Inside a robot arm, a bundle of cables and air tubes runs along two flat machined seats. At each seat something must keep it in its lane while the joints on either side move.
- The bundle is about 23 mm wide and 15 mm high. Its middle runs 8 mm above the seat.
- Each seat has two M3 threads, 48 mm apart, one on each side of the bundle and square to its run.
- The bundle must be able to slide and twist a little, and must not be pinched.
- The load is the weight of the lines and the light tug of their slack.
- It works in a closed, dry space, and no edge may cut thin insulation.
- It must come off with the bundle in place.
- Two go into each arm, 1,600 a year.

A bridge over the bundle, with a foot on each side, can be lifted off without unthreading a single line. I make it from a strip of 1.5 mm DC01 steel, laser cut and given four bends, then tumbled to take off the edges and zinc plated.

Inside, the bridge is 30 mm wide and 16 mm high. That leaves about 3.5 mm on each side of the bundle and 1 mm of total play in height, so the lines are guided but not clamped. The strip is 14 mm wide along the run.

The feet reach 58 mm overall, with 3.4 mm holes at the 48 mm pitch. Each hole is 7.5 mm outside the leg, which keeps an M3 head clear of the bend. Inner bend radii equal the sheet's thickness.

CAD program (CadQuery, mm):

```python
"""Saddle."""

import cadquery as cq

CLEARANCE = {3: 3.4, 4: 4.5, 5: 5.5, 6: 6.6}
SHEET = 1.5
SADDLE_W, SADDLE_H, SADDLE_L, SADDLE_PITCH, SADDLE_SPAN = 30, 16, 14, 48, 58

SADDLE_HOLES = [(-SADDLE_PITCH / 2, 0), (SADDLE_PITCH / 2, 0)]

inner, outer, end = SADDLE_W / 2, SADDLE_W / 2 + SHEET, SADDLE_SPAN / 2

side = (
    cq.Workplane("XZ")
    # under
    .moveTo(end, 0)
    .lineTo(inner + 2 * SHEET, 0)
    .tangentArcPoint((inner, 2 * SHEET), relative=False)
    .lineTo(inner, SADDLE_H - SHEET)
    .tangentArcPoint((inner - SHEET, SADDLE_H), relative=False)
    .lineTo(-inner + SHEET, SADDLE_H)
    .tangentArcPoint((-inner, SADDLE_H - SHEET), relative=False)
    .lineTo(-inner, 2 * SHEET)
    .tangentArcPoint((-inner - 2 * SHEET, 0), relative=False)
    .lineTo(-end, 0)
    # over
    .lineTo(-end, SHEET)
    .lineTo(-outer - SHEET, SHEET)
    .tangentArcPoint((-outer, 2 * SHEET), relative=False)
    .lineTo(-outer, SADDLE_H - SHEET)
    .tangentArcPoint((-outer + 2 * SHEET, SADDLE_H + SHEET), relative=False)
    .lineTo(outer - 2 * SHEET, SADDLE_H + SHEET)
    .tangentArcPoint((outer, SADDLE_H - SHEET), relative=False)
    .lineTo(outer, 2 * SHEET)
    .tangentArcPoint((outer + SHEET, SHEET), relative=False)
    .lineTo(end, SHEET)
    .close()
)
holes = cq.Workplane("XY").pushPoints(SADDLE_HOLES).circle(CLEARANCE[3] / 2).extrude(2 * SHEET, both=True)
saddle = side.extrude(SADDLE_L / 2, both=True).cut(holes)

result = saddle
```
